In a toy robot's right leg, this half carries the whole wheel drive and joins the leg to the pelvis; 100,000 a year. With x outward from the robot's middle, y back and z up from the floor, the outer half meets it at x 29.5 and is held by two screws, sunk from the inner face at y, z of -33, 11.4 and 31.3, 14; a knee cover closes the leg from above; 2 mm steel pins, knurled to 2.2 mm over their first 2.5 mm, stand at y, z of -16.2, 9 and 20.2, 9 (wheels), -6.1, 10.9 and 10.1, 10.9 (idlers), 2, 12.5, 11.4, 20 and 11, 29 (gears); a motor 20.1 mm thick over 15.1 mm flats lies from y -2.5 to -27.5 on x 28.5, z 29, and its leads pass into the pelvis at y 0, z 37.4 to 40.3; a gear plate rests at x 37, held by 2 mm screws at y, z of 20.5, 21 and 1.7, 24.2; and the pelvis has a wall at x 17.2 to 18.8, open from y -14.15 to 5.15 and z 22.4 to 36.6, with screw pilots facing back at y -14, x 11.5, z 26.3 and 32.7. A 32 mm ball rolls between the legs in front of the pelvis, centred on x 0, the 18 mm tyres run at x 26.5 to 31, and the wheels carry up to 36 N.

Gears mesh well only if their pins keep their places, so all seven pins stand in this one piece. It is moulded in ABS along the axles, which makes all seven bores parallel. The two holes for the pelvis's screws run across the axles, and need a slide in the mould. The bores are 1.97 mm, to grip the pins, in bosses that also set each gear's height. Ribs form the motor's cradle, and low ribs stiffen the wall between hip and axles.

The inner face lies near x 19, which leaves the ball 3 mm a side. The wall is 1.5 mm. Round guards close the sole under the wheels' gears, and only the tyres have open windows.

A box 19 mm long and 14 mm high passes through the pelvis's wall. Its front wall runs on as a lug for the two screws, and its rear wall ends in a 3 mm hook inside the pelvis. The wheels' 36 N act 10 mm outside that wall. On two walls of 2.5 x 14 mm this is 360 / 163 mm³ = 2.2 MPa. A pad above the box bears on the pelvis's side and takes the tilt.

The model, in CadQuery:

```python
"""Right pod inner. It is drawn as the left one, with x outward, and mirrored at the end: in the result outward is -x."""

import math
import cadquery as cq

FRONT, REAR = -1, 1
WALL = 1.6
RIB = 1.3
WEB = 1
SHELL_SLOPE = math.tan(math.radians(1.2))  # draft of the shells
RIB_SLOPE = math.tan(math.radians(0.7))  # draft of ribs and bosses
PIN_SLOPE = math.tan(math.radians(0.55))  # draft of core pins
LEAD_IN = 0.3
GAP = 0.1  # between pieces that lie in one another
LIP_H, LIP_IN = 0.7, 0.85  # stepped lip at the seams
CLEAR = 2.5
RECESS_D = 4.7
TUBE_D = 7.0
SEAT = 1.4
SMALL_PILOT = 1.6
SMALL_BOSS_D = 4.2
HEIGHT = 160
PELVIS_W = 18.8
SEAM, POD_IN, POD_EDGE, POD_MID, POD_WALL = 29.5, 19.1, 5.5, (-2, 15), 1.5
POD = ((-2, 3.1), (12, 3.1), (25, 3.3), (32.5, 5.5), (35.5, 12), (35.2, 21), (31, 27.3), (25, 30.7), (17, 37.3), (8, 44),
       (-2, 48), (-13, 49.6), (-23, 48), (-30, 43), (-35.5, 35), (-38.7, 25), (-39.6, 14), (-37.4, 6), (-29, 3.4), (-16, 3.1))
KNEE_LINE = ((-42, 33), (-35, 32.3), (-28, 29.3), (-21.5, 24), (-14, 19.6), (-2.5, 17.6), (9, 20), (18, 26), (23.5, 29.6), (28, 34))
TONGUE = ((-26.3, 12), (-26, 26.4), (-22, 27.3), (-20.8, 29.5), (-20.5, 39), (-17.5, 41.5), (-3, 41), (9, 39.3), (15, 32.5), (19, 24), (19.3, 12))  # the inner half rises beside the pelvis
FINS, FIN_D, FIN_T = ((-37.5, 5), (34.5, 5)), 8, 2.7
POD_SCREWS, POD_SCREW_X = ((-33, 11.4), (31.3, 14)), 24.2
POD_IN_Z = 25.5  # the height at which the inner face is at POD_IN
HIP_Y, HIP_Z, HIP_WALL, HIP_HOOK, HIP_LUG_X = (-14, 5), (22.5, 36.5), 2.5, 3, 8.3  # a box through the pelvis's wall
HIP_SCREWS = ((11.5, 26.3), (11.5, 32.7))
LEAD_NOTCH_Y, LEAD_NOTCH_Z = 1.5, (37.4, 40.3)  # the motor's leads are laid in it, over the hip
MODULE = 0.5
SMALL_TEETH = 12
STEP_TEETH = 24
CENTRE_TEETH = 36
IDLER_TEETH = 21
WHEEL_TEETH = 20
PIN_D = 2
PIN_SEAT = 1.97
PIN_X = 20.2
HUB_D = 4.2
TYRE_D = 18
TYRE_X = 26.5
MOTOR_X, MOTOR_Y, MOTOR_Z = 28.5, -2.5, 29
CROWN_AT, CENTRE_AT = (11, MOTOR_Z), (2, 12.5)
CROWN_X, STEP_X, CENTRE_X, IDLER_X, WHEEL_X = 27, 29.8, 23.4, 23.4, 23.2  # inner ends of the gears
PLATE_X = 37
PLATE_SCREWS = ((20.5, 21), (1.7, 24.2))
BLISTER_R, BLISTER_X, BLISTER_WALL = 11.3, 27.5, 1.3
WHEEL_BLISTER_R, WHEEL_BLISTER_X = 7.3, 21.8
CRADLE_Y = -18.6
GRID_X, GRID_Z = 22.9, 19.7  # low ribs stiffen the inner wall between the hip and the axles


def centres(a, b):
    return MODULE * (a + b) / 2


def bearing(a, b):
    return math.degrees(math.atan2(b[1] - a[1], b[0] - a[0]))


def toward(a, angle, far):
    return a[0] + far * math.cos(math.radians(angle)), a[1] + far * math.sin(math.radians(angle))


def apex(a, b, from_a, from_b):
    base = math.dist(a, b)
    return toward(a, bearing(a, b) + math.degrees(math.acos((base**2 + from_a**2 - from_b**2) / (2 * base * from_a))), from_a)


STEP_AT = apex(CROWN_AT, CENTRE_AT, centres(SMALL_TEETH, STEP_TEETH), centres(SMALL_TEETH, CENTRE_TEETH))
TRAIN = centres(SMALL_TEETH, IDLER_TEETH) + centres(IDLER_TEETH, WHEEL_TEETH)
TRAIN_FALL = math.degrees(math.asin((CENTRE_AT[1] - TYRE_D / 2) / TRAIN))
TRAIN_WAY = {FRONT: 180 + TRAIN_FALL, REAR: -TRAIN_FALL}
IDLER_AT = {end: toward(CENTRE_AT, way, centres(SMALL_TEETH, IDLER_TEETH)) for end, way in TRAIN_WAY.items()}
WHEEL_AT = {end: toward(CENTRE_AT, way, TRAIN) for end, way in TRAIN_WAY.items()}
PINS = [(CROWN_AT, PIN_X + 4, CROWN_X - 0.2), (STEP_AT, PIN_X + 4, STEP_X - 0.2), (CENTRE_AT, PIN_X, CENTRE_X - 0.2),
        *[(at, PIN_X, IDLER_X - 0.2) for at in IDLER_AT.values()], *[(at, PIN_X, WHEEL_X - 0.2) for at in WHEEL_AT.values()]]
MOTOR_D = 20.1
MOTOR_FLATS = 15.1
MOTOR_BODY = 25
MOTOR_BOSS = 6.1


def post(at, d, small, large, slope=RIB_SLOPE):
    """A boss or core pin along x: d across at the station small, and widening by its draft toward large."""
    length = abs(large - small)
    return cq.Solid.makeCone(d / 2, d / 2 + slope * length, length, cq.Vector(small, *at), cq.Vector(large - small, 0, 0))


def hole(at, d, start, end):
    return cq.Solid.makeCylinder(d / 2, end - start, cq.Vector(start, *at), cq.Vector(1, 0, 0))


def pilot(at, d, mouth, floor):
    """A cored hole with draft, d across where a screw grips it, just inside its mouth."""
    return post(at, d - 2 * PIN_SLOPE * (mouth - floor - 2), floor, mouth + 1, PIN_SLOPE)


def seat(at, d, floor, mouth):
    """A plain bore with a lead-in at its mouth."""
    return [hole(at, d, floor, mouth), post(at, d - GAP, mouth - LEAD_IN - GAP / 2, mouth + 0.02, 1)]


def rib(across, high, small, large, slope=RIB_SLOPE):
    """A rib or window of a square section, widening by its draft from the station small toward large."""
    (a0, a1), (b0, b1), grow = across, high, slope * abs(large - small)
    near, far = [
        [cq.Vector(x, a, b) for a, b in ((a0 - g, b0 - g), (a1 + g, b0 - g), (a1 + g, b1 + g), (a0 - g, b1 + g))]
        for x, g in ((small, 0), (large, grow))
    ]
    sides = [[near[i - 1], near[i], far[i], far[i - 1]] for i in range(4)]
    faces = [cq.Face.makeFromWires(cq.Wire.makePolygon(points, close=True)) for points in (near, far, *sides)]
    return cq.Solid.makeSolid(cq.Shell.makeShell(faces))


def block(x, y, z):
    return cq.Solid.makeBox(x[1] - x[0], y[1] - y[0], z[1] - z[0], cq.Vector(x[0], y[0], z[0]))


def group(solids):
    return cq.Workplane().add(list(solids))


def sunk(sections, depth, centre):
    """The sections of a loft, moved inward square to its surface."""
    out = []
    for i, section in enumerate(sections):
        before, after = sections[max(i - 1, 0)], sections[min(i + 1, len(sections) - 1)]
        out.append([])
        for j, p in enumerate(section):
            along = section[(j + 1) % len(section)] - section[j - 1]
            normal = along.cross(cq.Vector(1, 0, 0) if i == 0 else after[j] - before[j]).normalized()
            out[-1].append(p + normal * (math.copysign(1, normal.dot(centre - p)) * depth))
    return out


def inner_face(z):
    """A pod's inner face leans a little, as the knee cover's draft."""
    return POD_IN + RIB_SLOPE * (z - POD_IN_Z)


def pod(inset=0.0, past=0.0):
    """The inner half is a flat face with a round edge."""
    middle, sections = cq.Vector(0, *POD_MID), []
    outline = [cq.Vector(0, y, z) - middle for y, z in POD]
    straight = SEAM - POD_IN - POD_EDGE
    steps = [(k * straight / 8, 0) for k in range(8)]
    steps += [(straight + POD_EDGE * math.sin(t), POD_EDGE * (1 - math.cos(t))) for t in (math.radians(8 * k) for k in range(11))]
    for deep, edge in steps:
        ring = [middle + ray - ray.normalized() * (edge + SHELL_SLOPE * deep) for ray in outline]
        sections.append([p + cq.Vector(SEAM - deep + (inner_face(p.z) - POD_IN) * deep / (SEAM - POD_IN), 0, 0) for p in ring])
    moved = sunk(sections, inset, middle + cq.Vector(SEAM, 0, 0))
    moved[0] = [cq.Vector(SEAM + past, p.y, p.z) for p in moved[0]]
    moved[-1] = [cq.Vector(inner_face(p.z) + inset, p.y, p.z) for p in moved[-1]]
    marks = [0.0]
    for a, b in zip(POD, POD[1:] + POD[:1]):
        marks.append(marks[-1] + math.dist(a, b))
    return cq.Solid.makeLoft([cq.Wire.assembleEdges([cq.Edge.makeSpline(section, periodic=True, parameters=marks)]) for section in moved])


def seam_face(inset, start, end):
    """The flat face of the half pod on its seam, drawn out between two distances from the seam."""
    face = cq.Workplane(obj=pod(inset)).faces(">X").val()
    return cq.Solid.extrudeLinear(face.moved(cq.Location(cq.Vector(start, 0, 0))), cq.Vector(end - start, 0, 0))


def seam_lip():
    """The half carries a lip above the fins."""
    return (
        cq.Workplane(obj=seam_face(LIP_IN, 0, LIP_H))
        .cut(seam_face(POD_WALL + 0.1, -1, LIP_H + 1))
        .intersect(block((-50, 50), (-50, 50), (FINS[0][1] + FIN_D / 2, HEIGHT)))
    )


def wheel_wells():
    """A window in the sole for each tyre."""
    return [rib((y - TYRE_D / 2 + 0.2, y + TYRE_D / 2 - 0.2), (-10, 6.5), TYRE_X - 0.7, SEAM + 2) for y, _ in WHEEL_AT.values()]


def blisters(inset=0.0, past=0.0):
    """The guards under the centre gear and under each wheel's gear."""
    places = [(CENTRE_AT, BLISTER_R, BLISTER_X, 4), *[(at, WHEEL_BLISTER_R, WHEEL_BLISTER_X, 3) for at in WHEEL_AT.values()]]
    guards = []
    for at, r, end, under_pin in places:
        guard = cq.Workplane(obj=post(at, 2 * (r - inset), end + inset, SEAM + past))
        if not inset:
            guard = guard.faces("<X").edges().fillet(1)
        guards.append(guard.cut(block((10, 50), (-40, 40), (at[1] - under_pin, 40))).val())
    return group(guards)


def above_knee():
    outline = (
        cq.Workplane("YZ", origin=(SEAM + 2, 0, 0))
        .spline(KNEE_LINE)
        .lineTo(KNEE_LINE[-1][0], 70)
        .lineTo(KNEE_LINE[0][0], 70)
        .close()
        .val()
    )
    return cq.Workplane(obj=cq.Solid.extrudeLinear(cq.Face.makeFromWires(outline), cq.Vector(-32, 0, 32 * RIB_SLOPE)))


def tongue():
    """Drawn inward from the seam, it grows by its draft."""
    near = cq.Workplane("YZ", origin=(SEAM + 3, 0, 0)).polyline(TONGUE).close().val()
    far = near.offset2D(36 * RIB_SLOPE, "intersection")[0].moved(cq.Location(cq.Vector(-36, 0, 0)))
    return cq.Solid.makeLoft([near, far])


def pod_half(fittings):
    fins = (
        cq.Workplane("YZ", origin=(SEAM - FIN_T / 2, 0, 0))
        .pushPoints(FINS)
        .circle(FIN_D / 2)
        .extrude(FIN_T / 2)
        .faces("<X")
        .edges()
        .fillet(0.8)
    )
    room = cq.Workplane(obj=pod(POD_WALL, 2)).union(blisters(BLISTER_WALL, 1.5))
    return (
        cq.Workplane(obj=pod())
        .union(blisters())
        .union(fins)
        .union(seam_lip())
        .cut(room.cut(fittings))
        .union(fittings.intersect(block((SEAM - 0.5, SEAM + 10), (-36, 33.8), (0, 40))))
        .cut(above_knee().cut(tongue()))
        .cut(group([rib((-LEAD_NOTCH_Y, LEAD_NOTCH_Y), (LEAD_NOTCH_Z[0], 45), POD_IN - 1, SEAM), *wheel_wells()]))
    )


def motor_section(more, length):
    can = cq.Workplane("XZ").center(MOTOR_X, MOTOR_Z).circle(MOTOR_D / 2 + more).extrude(length)
    return can.intersect(cq.Workplane("XZ").center(MOTOR_X, MOTOR_Z).rect(MOTOR_FLATS + 2 * more, 60).extrude(length))


HOOK_X = PELVIS_W - WALL - 0.15


def hook_window():
    """The hip's hook is moulded through it."""
    return rib((HIP_Y[1], HIP_Y[1] + HIP_HOOK + 0.2), (HIP_Z[0] - 0.2, HIP_Z[1] + 0.2), HOOK_X, POD_IN + POD_WALL + 0.5)


def hip():
    """A box through the pelvis's wall. Its front wall runs on as a gusseted lug for two screws, and its rear wall ends in a hook."""
    (front, rear), root, end = HIP_Y, POD_IN + 0.5, HOOK_X - HIP_WALL
    gusset = [(0, front + HIP_WALL + 0.5), (HIP_LUG_X, front + HIP_WALL + 0.5), (end, front + 11), (end, 20), (0, 20)]
    screws = cq.Workplane("XZ", origin=(0, front + HIP_WALL + 1, 0)).pushPoints(HIP_SCREWS).circle(CLEAR / 2).extrude(HIP_WALL + 2)
    box = (
        cq.Workplane(obj=rib((front, rear + HIP_HOOK), HIP_Z, HIP_LUG_X, root, PIN_SLOPE))
        .cut(rib((front + HIP_WALL, rear - HIP_WALL), (HIP_Z[0] + RIB, HIP_Z[1] - RIB), root + 1, HIP_LUG_X - 1, PIN_SLOPE))
        .cut(cq.Workplane("XY").polyline(gusset).close().extrude(60))
        .cut(screws)
    )
    pad = rib((front + 2, -LEAD_NOTCH_Y - 1.5), (HIP_Z[1] + 1.6, HIP_Z[1] + 2.8), PELVIS_W - GAP / 2, root)  # the robot's weight presses it on the pelvis
    return box.union(pad)


def make_left_pod_inner():
    root, tail, nest = POD_IN - 1, MOTOR_Y - MOTOR_BODY - GAP, MOTOR_BOSS / 2 + 0.05
    y, z = PLATE_SCREWS[1]
    front = (
        cq.Workplane(obj=rib((MOTOR_Y + 0.25, MOTOR_Y + 1.3), (MOTOR_Z - nest - 2.5, MOTOR_Z + nest + RIB), MOTOR_X + 2, root))
        .cut(cq.Workplane("XZ").center(MOTOR_X, MOTOR_Z).circle(nest).extrude(5, both=True))
        .cut(block((MOTOR_X, 40), (-5, 5), (MOTOR_Z - nest, MOTOR_Z + nest)))
    )
    cradle = cq.Workplane(
        obj=rib((CRADLE_Y, CRADLE_Y + 1.1), (MOTOR_Z - MOTOR_D / 2 - 0.6, MOTOR_Z + MOTOR_D / 2 + 0.6), MOTOR_X - 3.5, root)
    ).cut(motor_section(0.03, 30))
    # a rib from a screw's boss out to the wall, away from the shell's middle
    outward = (
        rib((0, 6), (-WEB / 2, WEB / 2), POD_SCREW_X + SEAT, root)
        .rotate(cq.Vector(0, 0, 0), cq.Vector(1, 0, 0), bearing(POD_MID, POD_SCREWS[0]))
        .translate(cq.Vector(0, *POD_SCREWS[0]))
    )
    fittings = front.union(cradle).union(group([
        rib((tail - 1.2, tail - GAP), (MOTOR_Z - 9, MOTOR_Z - nest - 0.5), MOTOR_X - 2, root),
        *[post(at, TUBE_D, POD_SCREW_X + SEAT, root) for at in POD_SCREWS],
        outward,
        *[post(at, HUB_D, face, root) for at, _, face in PINS],
        *[post(at, SMALL_BOSS_D - 0.2, PLATE_X, root) for at in PLATE_SCREWS],
        rib((MOTOR_Y + 1, y), (z - 0.5, z + 0.5), PLATE_X, root),
        rib((tail - 1, y), (GRID_Z - WEB / 2, GRID_Z + WEB / 2), GRID_X, root),
        *[rib((at[0] - WEB / 2, at[0] + WEB / 2), (at[1] + PIN_D * 0.75, top), GRID_X - GAP, root)
          for at, top in ((WHEEL_AT[FRONT], GRID_Z), (CENTRE_AT, z))],
    ]))
    seats = [part for at, start, face in PINS for part in seat(at, PIN_SEAT, start, face)]
    pilots = [pilot(at, SMALL_PILOT, PLATE_X, PLATE_X - 11) for at in PLATE_SCREWS]
    screws = [hole(at, CLEAR, POD_SCREW_X - 1, SEAM) for at in POD_SCREWS]
    recesses = [post(at, RECESS_D, POD_SCREW_X, POD_IN - 3) for at in POD_SCREWS]
    return (
        pod_half(fittings)
        .union(hip())
        .cut(hook_window())
        .cut(group(seats + pilots))
        .cut(group(screws + recesses))
    )


result = make_left_pod_inner().mirror("YZ")
```
